- Sits between a hopping robot's ankle fork and its rubber sole, and spreads the landing force over the rubber.
- Above: the fork's flat base, 10 x 12.5 mm, 8.7 mm below the ankle axis. It has two M2 threads, 2.7 mm deep and 3 mm each side of the centre.
- Below: a round sole, 7.5 mm high, with a flat top 26 mm across. Nothing hard may press into it.
- The ankle axis should stand 22.7 mm above the ground.
- Loads: 30 N upward and 15 N sideways at the tread.
- It lands several times a second, so every gram here costs the motor torque.
- 2 a year, for indoor use.

The height is what remains: 22.7 − 8.7 − 7.5 = 6.5 mm. The diameter is 22 mm. That covers the fork's base, whose corners span 16 mm, and stays inside the sole's 26 mm flat, so no metal edge overhangs the rubber.

Two M2 screws come up from below. Their heads sink into counterbores 3 mm deep, 1 mm below the face, so they can't press into the sole. The 3.5 mm of metal above them lets an M2 x 6 screw reach 2.5 mm into the fork, just short of the thread's end. The sideways load tips the disc about the edge of the fork's base, at worst 5 mm from both screws, and puts 15 × 14 / (2 × 5) = 21 N on each.

About 330 mm² of flat face is left for glue, which makes the shear there only 0.05 MPa. The price is that the screws can't be reached once the sole is on. The landings would shake them loose, so they go in with medium threadlocker first.

It is turned from 6061-T6 bar for low weight, and the two holes are milled.

The part in build123d (millimetres):

```python
"""Foot disc. z runs up from the face that is glued to the sole, 15.2 mm below the ankle axis."""

from build123d import *

CLEAR = {2: 2.2, 2.5: 2.7, 3: 3.4, 4: 4.5, 5: 5.5, 6: 6.6, 8: 9}
LEAD_IN = 0.3
M2_CBORE = 4.3
PAD_D, PAD_H, PAD_SCREW_Y, PAD_CBORE_H = 22, 6.5, 3, 3
Z = Vector(0, 0, 1)
BASE = (Align.CENTER, Align.CENTER, Align.MIN)


def boss(at, along, d, length, mode=Mode.ADD):
    with Locations(Plane(at, z_dir=along)):
        Cylinder(d / 2, length, align=BASE, mode=mode)


def hole(at, along, d, depth):
    boss(at, along, d, depth, Mode.SUBTRACT)


with BuildPart() as disc:
    Cylinder(PAD_D / 2, PAD_H, align=BASE)
    chamfer(disc.edges().filter_by(GeomType.CIRCLE), LEAD_IN)
    for y in (-PAD_SCREW_Y, PAD_SCREW_Y):
        hole((0, y, 0), Z, CLEAR[2], PAD_H)
        hole((0, y, 0), Z, M2_CBORE, PAD_CBORE_H)

result = disc.part
```
